The lower leg of an exoskeleton is set to its user's length by sliding a 24.8 mm tube, over 100 mm, inside the part wanted here. At the mouth, a collar with a 30.1 mm bore covers the stretch from 2 to 24 mm and is pinched by a screw to lock the length. A key 5 x 5 x 20 mm must stop the two tubes from twisting; it runs in a groove of the inner one, whose floor lies 9.7 mm from the axis. The collar's M5 guide screw comes in on the opposite side, 18 mm from the mouth. The far end stands in the ankle's socket, 30.2 mm across and 12 mm deep, with its floor 229 mm from the mouth. A 150 N sideways push at the toe bends the mouth with 50 N·m and twists it with 22 N·m. 300 a year.

Collar and socket fix the outside at 30 mm, and the sliding tube asks for a 25 mm bore. That is a stock size of precision tube with a 2.5 mm wall, sawn to 229 mm. In S355 the bending is mild: 50,000 / 1,372 mm³ = 36 MPa in the whole tube, and about 39 MPa beside the slit.

A whole tube would not close on the inner one. A slit 2 mm wide and 35 mm long, a quarter turn from the key, lets the collar squeeze the mouth shut over the 0.2 mm of play.

The key lies in a window 5 x 20 mm, from 4 to 24 mm behind the mouth. The collar covers all of it, so the key cannot fall out, yet it can be put in once the collar is slid back. The twist presses it against the wall with 22 N·m / 13.8 mm = 1.6 kN, about 43 MPa over the window's straight sides. A 5.2 mm hole opposite clears the guide screw. The ankle end is left plain for its weld.

CAD program (OpenSCAD, mm):

```openscad
// Shank tube.

$fn = 96;

SHANK = 395;
BLOCK_LONG = 44;
OUTPUT_BLOCK = 86;
COLLAR_GAP = 4;
MOUTH_GAP = 2;
COLLAR_SLIT = 2;
GUIDE_AT = 16;
GUIDE_HOLE = 5.2;
LEG_TUBE = 30;
LEG_WALL = 2.5;
TUBE_SLIT = 35;
// the key that takes a link's twist, from the outer tube's mouth
LINK_KEY = 5;
LINK_KEY_LONG = 20;
LINK_KEY_Z = 14;
GUIDE_FLOOR = 9.7;
ANKLE_TOP = 46;
ANKLE_SOCKET = 12;
SHANK_TUBE = SHANK - OUTPUT_BLOCK - BLOCK_LONG - MOUTH_GAP - ANKLE_TOP + ANKLE_SOCKET;
GUIDE_HOLE_Z = COLLAR_GAP - MOUTH_GAP + GUIDE_AT;
eps = 0.01;

module tube(d, wall, length) {
    difference() {
        cylinder(d = d, h = length);
        translate([0, 0, -eps])
            cylinder(d = d - 2 * wall, h = length + 2 * eps);
    }
}

// A round-ended slot along x, centred on the origin.
module slot(long, wide) {
    hull()
        for (side = [-1, 1])
            translate([side * (long - wide) / 2, 0])
                circle(d = wide);
}

// A closed groove for a link's key, cut from +y.
module key_way(z) {
    translate([0, GUIDE_FLOOR, z])
        rotate([0, -90, -90])
            linear_extrude(LEG_TUBE)
                slot(LINK_KEY_LONG, LINK_KEY);
}

difference() {
    tube(LEG_TUBE, LEG_WALL, SHANK_TUBE);

    // clamping slit, open at the mouth on the -x side
    rotate([0, -90, 0])
        linear_extrude(LEG_TUBE)
            slot(2 * TUBE_SLIT, COLLAR_SLIT);

    key_way(LINK_KEY_Z);

    // guide hole through the -y wall
    translate([0, 0, GUIDE_HOLE_Z])
        rotate([90, 0, 0])
            cylinder(d = GUIDE_HOLE, h = LEG_TUBE);
}
```
